- Joins a finger of a prosthetic hand to its palm. 200 a year.
- Datum: knuckle pin; X along it, Z along the straight finger, Y to the back of the hand, mm.
- Finger root: a fork with a 9.8 gap, floor at z 6.5, on a 3 mm steel pin; swings 0 to 92° to the palm side. On its back a hump faces the lug at z 6.5, from y 5.7 (7.4 wide) to y 9.7 (4 wide).
- Palm: a socket 9.6 x 12.6 about the Z axis, floor at z -22.1. In the floor a pocket for the cord's knot, 5.2 square about (-2.2, 3.4), goes down to z -30. A 2.2 mm tapping screw, 9.5 long, comes from behind at x 1.7, z -18, through 3 mm of wall.
- A 0.8 mm tendon enters at y -3.7 and bends the finger, with up to 89 N. A 2 mm elastic cord, stretched to 1.6 across, and a 0.5 mm tie run along the back; the cord's knot bears on the lug's end at (-2.2, 3.4).
- Load: 50 N backward on the fingertip, 89.5 from the pin.

The backward knock is 4.5 N m, and something behind the pin has to stop it. A heel kept within the finger's 12.4 mm thickness would act about 4 mm from the pin: 1.1 kN on some 20 mm², or 56 MPa, above the 50 or so at which PETG yields. The hump on the root lets the heel stand out behind the finger, from 5.7 to 9.7 mm. The force falls to 600 N and the pressure on the hump to 26 MPa. A gusset leads it down into the lug.

The rest is a plain bar, 9.4 x 12.4 mm, that reaches 22 mm below the pin and plugs into the palm. A separate lug lets the pin go in before neighbouring fingers bar the way.

The tendon would fray on an edge, so it bends only over a drum and a lip, both of 3 mm radius. The cord's way slants aside, clear of the screw.

It is printed palm side down, with the layers along the finger, and the pin hole is reamed to 3.2 mm.

The part in FreeCAD (millimetres):

```python
"""Knuckle lug."""

import FreeCAD as App
import Part
from FreeCAD import Vector
import math

LEAD_IN = 0.4
TAPPING_PILOT = 1.9
FINGER_WIDE, FINGER_THICK = 17.5, 12.4
KNUCKLE_R = FINGER_THICK / 2
FORK_FLOOR = 6.5  # from the pin to the floor of a fork, and to the shoulders of a tongue
TONGUE_WIDE = 9.4
HEEL = {"knuckle": (5.7, 9.7), "middle": (2.6, 5.4), "tip": (1.5, 4.3), "thumb": (2.6, 5.4)}
HEEL_BEVEL = 2.5
SLOT_WIDE, SLOT_BACK, SLOT_FLOOR = 4, 3, 0.5
PIN_FREE = 3.2
CHANNEL_D, WAY_WIDE = 2, 2.4  # the tendon's channel, and the separate way of the cord and tie
LIP_R, DRUM_LEAST = 3, 2.3
DRUM = {"knuckle": (3, (-0.6, 0.8)), "middle": (2.5, (0, 0.7)), "tip": (3, (0.6, 0.4)), "thumb": (2.5, (0, 0.7))}  # radius and centre
TONGUE_LIP = {"knuckle": (-7.1, -5.7), "middle": (-5.1, -5.9), "tip": (-4.4, -5.9), "thumb": (-7.2, -7.6)}
CORD_ROOF = {"knuckle": 5.3, "middle": 4.6, "tip": 5.3, "thumb": 4.6}  # cord and tie ride on the back of the drum, under this
LUG_LENGTH, LUG_SCREW = 22, (1.7, 18)  # below the knuckle pin; the screw stands to one side
LUG_CORD = (-2.2, 3.4)  # x and y at which the cord leaves the lug, on the other


def from_behind(x, y, z):
    """A place whose Z points out of the back of the hand."""
    return App.Placement(Vector(x, y, z), App.Rotation(Vector(1, 0, 0), -90))


def hole(diameter, depth, lead_in=LEAD_IN, above=1):
    """A hole down from z = 0 with a chamfered mouth."""
    r = diameter / 2
    bore = Part.makeCylinder(r, depth, Vector(0, 0, -depth))
    mouth = Part.makeCone(r, r + lead_in, lead_in, Vector(0, 0, -lead_in))
    return bore.multiFuse([mouth, Part.makeCylinder(r + lead_in, above)]).removeSplitter()


def through_hole(diameter, length, lead_in=LEAD_IN):
    """A hole about the origin, along Z, chamfered at both mouths."""
    r, h = diameter / 2, length / 2
    bore = Part.makeCylinder(r, length, Vector(0, 0, -h))
    low = Part.makeCone(r + lead_in + 0.1, r, lead_in + 0.1, Vector(0, 0, -h - 0.1))
    high = Part.makeCone(r, r + lead_in + 0.1, lead_in + 0.1, Vector(0, 0, h - lead_in))
    return bore.multiFuse([low, high]).removeSplitter()


def block(x, y, z):
    """A box between two values on each axis."""
    return Part.makeBox(x[1] - x[0], y[1] - y[0], z[1] - z[0], Vector(x[0], y[0], z[0]))


def prism(points, along):
    """A polygon extruded along a vector."""
    return Part.Face(Part.makePolygon(points + points[:1])).extrude(along)


def drum(joint):
    """The round about a pin at the origin, across the tongue's slot."""
    radius, (y, z) = DRUM[joint]
    least = Part.makeCylinder(DRUM_LEAST, 2 * SLOT_WIDE, Vector(-SLOT_WIDE, 0, 0), Vector(1, 0, 0))
    return least.fuse(Part.makeCylinder(radius, 2 * SLOT_WIDE, Vector(-SLOT_WIDE, y, z), Vector(1, 0, 0))).removeSplitter()


def tongue_cut(joint):
    """What goes from a bar to leave a slotted tongue with its drum and heel about a pin at the origin; the bar goes on along -Z."""
    heel_from, heel_to = HEEL[joint]
    slot = block((-WAY_WIDE / 2, WAY_WIDE / 2), (0, CORD_ROOF[joint]), (0, FINGER_THICK)).multiFuse([
        block((-SLOT_WIDE / 2, SLOT_WIDE / 2), (-FINGER_THICK, SLOT_FLOOR), (0, FINGER_THICK)),
        block((-SLOT_WIDE / 2, SLOT_WIDE / 2), (-FINGER_THICK, -PIN_FREE / 2), (-SLOT_BACK, 0)),
    ]).removeSplitter().cut(drum(joint))

    x = -FINGER_WIDE
    k = KNUCKLE_R * math.sqrt(0.5)
    arc = Part.Arc(Vector(x, -KNUCKLE_R, 0), Vector(x, -k, k), Vector(x, 0, KNUCKLE_R)).toShape()
    outline = Part.makePolygon([Vector(x, y, z) for y, z in (
        (0, KNUCKLE_R), (heel_from - LEAD_IN, KNUCKLE_R), (heel_from, FORK_FLOOR), (heel_to, FORK_FLOOR), (max(heel_to, KNUCKLE_R), HEEL_BEVEL),
        (FINGER_THICK, HEEL_BEVEL), (FINGER_THICK, FINGER_THICK), (-FINGER_THICK, FINGER_THICK), (-FINGER_THICK, 0), (-KNUCKLE_R, 0))])
    tool = Part.Face(Part.Wire([arc] + outline.Edges)).extrude(Vector(2 * FINGER_WIDE, 0, 0))
    pin = through_hole(PIN_FREE, TONGUE_WIDE, 0.3).rotated(Vector(0, 0, 0), Vector(0, 1, 0), 90)
    return tool.multiFuse([slot, pin]).removeSplitter()


def slit(near, far, ends, roofs, wide=WAY_WIDE):
    """The line's way through a segment, between two ends in z: its floor runs from one lip to the other, whose centres are near and far."""
    x, across = -wide / 2, Vector(wide, 0, 0)
    tool = prism([Vector(x, near[0], ends[0]), Vector(x, roofs[0], ends[0]), Vector(x, roofs[1], ends[1]), Vector(x, far[0], ends[1])], across)
    a, b = Vector(x, *near), Vector(x, *far)
    side = (b - a).cross(Vector(1, 0, 0)).normalize() * LIP_R
    tool = tool.cut(prism([a + side, b + side, b - side, a - side], across))
    for lip in (a, b):
        tool = tool.cut(Part.makeCylinder(LIP_R, wide, lip, Vector(1, 0, 0)))
    return tool


# Each lug is plugged into the palm with its finger on it, as its neighbours would bar the pin and the reamer
heel, (lip_y, lip_z) = HEEL["knuckle"][1], TONGUE_LIP["knuckle"]
lug = block((-TONGUE_WIDE / 2, TONGUE_WIDE / 2), (-KNUCKLE_R, KNUCKLE_R), (-LUG_LENGTH, FORK_FLOOR + 1))
# All edges but those of the top
lug = lug.makeChamfer(LEAD_IN, [e for e in lug.Edges if e.CenterOfMass.z < FORK_FLOOR])

# The heel stands out behind the finger, with a gusset down to the palm
gusset = prism([Vector(-TONGUE_WIDE / 2, y, z) for y, z in (
    (0, -KNUCKLE_R), (KNUCKLE_R - LEAD_IN, -KNUCKLE_R), (heel, HEEL_BEVEL), (heel, FORK_FLOOR), (0, FORK_FLOOR))], Vector(TONGUE_WIDE, 0, 0))
lug = lug.fuse(gusset).removeSplitter()
lug = lug.cut(tongue_cut("knuckle"))
lug = lug.cut(slit((lip_y, -2 * LUG_LENGTH), (lip_y, lip_z), (-LUG_LENGTH, -SLOT_BACK), (lip_y + LIP_R + CHANNEL_D,) * 2, CHANNEL_D))

cord = prism([Vector(x, LUG_CORD[1] - WAY_WIDE / 2, z) for x, z in (
    (-WAY_WIDE / 2, 0), (LUG_CORD[0] - WAY_WIDE / 2, -LUG_LENGTH), (LUG_CORD[0] + WAY_WIDE / 2, -LUG_LENGTH), (WAY_WIDE / 2, 0))], Vector(0, WAY_WIDE, 0))
lug = lug.cut(cord)

screw = from_behind(LUG_SCREW[0], KNUCKLE_R, -LUG_SCREW[1])
lug = lug.cut(hole(TAPPING_PILOT, 7.2).transformed(screw.toMatrix()))

result = lug.removeSplitter()
Part.show(result)
```
